Jaw coupling half for the shaft ends of a magneto drive. Zero is the face it presses on, a bearing's inner ring 23.8 mm outside, or a 23 mm sleeve; distances run outward.
- Shaft: 17 mm spline, eight round flutes 4.97 mm across and 1.5 mm deep, ending at 6.7 mm. An end screw and washer must clamp the coupler onto the ring, not onto the shaft.
- Other half: four jaws, size 24, its root face at 23.5 mm. This half's root face belongs at 5.5 mm. The eight-legged spider is 14 mm wide, with legs 9.6 mm wide at 22 mm radius.
- A fixed floor with a 28 mm hole ends at 1.7 mm. A fixed 59.4 mm throat surrounds the jaws.
- Up to 20 N m at 5,000 rpm, no lash on the shaft, and removable with a puller.
- Three per drive, 300 a year.

The floor leaves little depth behind the jaws, so the disc is only 3 mm thick and runs 0.8 mm clear of it. A 23 mm tail reaches through the hole to the bearing ring. The hub ends at 7.0 mm, 0.3 mm beyond the shaft, so the screw clamps the coupler.

At 20 N m each jaw takes 20 / 0.022 / 4 = 227 N. Acting 9 mm up, that bends its root to roughly 20 MPa. The spline flanks see about 35 MPa over 6.2 mm of length. 7075-T6 carries both easily and is light.

The blank is turned, the jaws are milled, and the spline is broached for a tight fit on the flutes; it goes on warm. Jaws are 16 mm high on a 55.4 mm circle. They squeeze the spider by only 0.015 mm a flank, so the other half can be pushed in by hand. Two 10-32 holes between the jaws take the puller.

CAD program (CadQuery, mm):

```python
"""Drive coupler. The coupler half on each of the three shaft ends; its jaws stand on Z = 0, 5.5 mm outward of the face it presses on, and +Z points outward."""

import cadquery as cq

CUP_FLOOR_Z = -3.8
CUP_FLOOR_T = 1.7
LEAD_IN = 0.5
FLUTES, FLUTE_D, FLUTE_DEPTH = 8, 5, 1.5
SPLINE_PLAY = 0.03
COUPLER_SPLINE_D = 17
COUPLER_D, JAWS, JAW_BORE = 55.4, 4, 36
JAW_H = 16
JAW_CHAMFER = 0.6
JAW_TURN = 180 / JAWS  # between the two halves
LEG_AT, LEG_W, LEG_CROWN = 22, 9.6, 10.6
LEG_SQUEEZE = 0.015  # on each flank, so that a magneto seats by hand
HUB_H = 1.5  # the hubs of both halves stand out between their jaws
DISC_T, TAIL_D = 3, 23  # drive coupler, whose tail bears on an inner ring
DRAW_HOLE_D = 4.826
DRAW_HOLE_R = 15
FRONT_BEARING_Z = CUP_FLOOR_Z - CUP_FLOOR_T


def flute_radius(major):
    """The circle on which the centres of a spline's flutes lie."""
    return major / 2 - FLUTE_DEPTH + FLUTE_D / 2


def spline(major):
    flutes = (
        cq.Workplane("XY")
        .polarArray(flute_radius(major), 0, 360, FLUTES)
        .circle(FLUTE_D / 2)
        .extrude(JAW_H, both=True)
    )
    return cq.Workplane("XY").circle(major / 2).extrude(JAW_H, both=True).cut(flutes)


def spline_lead_in(major, z, way):
    """The cone that leads a shaft in between the lobes of a hub, which opens at z toward way."""
    return (
        cq.Workplane("XZ")
        .polyline([
            (0, z),
            (major / 2 - SPLINE_PLAY, z),
            (major / 2 - FLUTE_DEPTH - SPLINE_PLAY, z - way * LEAD_IN),
            (0, z - way * LEAD_IN),
        ])
        .close()
        .revolve(360, (0, 0), (0, 1))
    )


def leg(swell=0):
    """A crowned leg of a spider, on the X axis."""
    flank = cq.Workplane("XY").center(LEG_AT, LEG_W / 2 - LEG_CROWN).circle(LEG_CROWN + swell).extrude(JAW_H)
    return flank.intersect(
        cq.Workplane("XY").center(LEG_AT, LEG_CROWN - LEG_W / 2).circle(LEG_CROWN + swell).extrude(JAW_H)
    )


def jaw():
    """The jaw on the Y axis, standing on Z = 0, with a lead-in for the spider."""
    ring = cq.Workplane("XY").circle(COUPLER_D / 2).circle(JAW_BORE / 2).extrude(JAW_H)
    gap = leg(-LEG_SQUEEZE)
    for i in range(2 * JAWS):
        ring = ring.cut(gap.rotate((0, 0, 0), (0, 0, 1), JAW_TURN / 2 + i * JAW_TURN))
    return ring.solids(">Y").faces(">Z").edges().chamfer(JAW_CHAMFER)


tail = (
    cq.Workplane("XY", origin=(0, 0, FRONT_BEARING_Z))
    .circle(TAIL_D / 2)
    .extrude(HUB_H - FRONT_BEARING_Z)
)
coupler = cq.Workplane("XY").circle(COUPLER_D / 2).extrude(-DISC_T).union(tail)

one_jaw = jaw()
for i in range(JAWS):
    coupler = coupler.union(one_jaw.rotate((0, 0, 0), (0, 0, 1), i * 360 / JAWS))

result = (
    coupler
    .cut(spline(COUPLER_SPLINE_D))
    .cut(spline_lead_in(COUPLER_SPLINE_D, FRONT_BEARING_Z, -1))
    .polarArray(DRAW_HOLE_R, JAW_TURN, 360, 2)
    .hole(DRAW_HOLE_D)
)
```
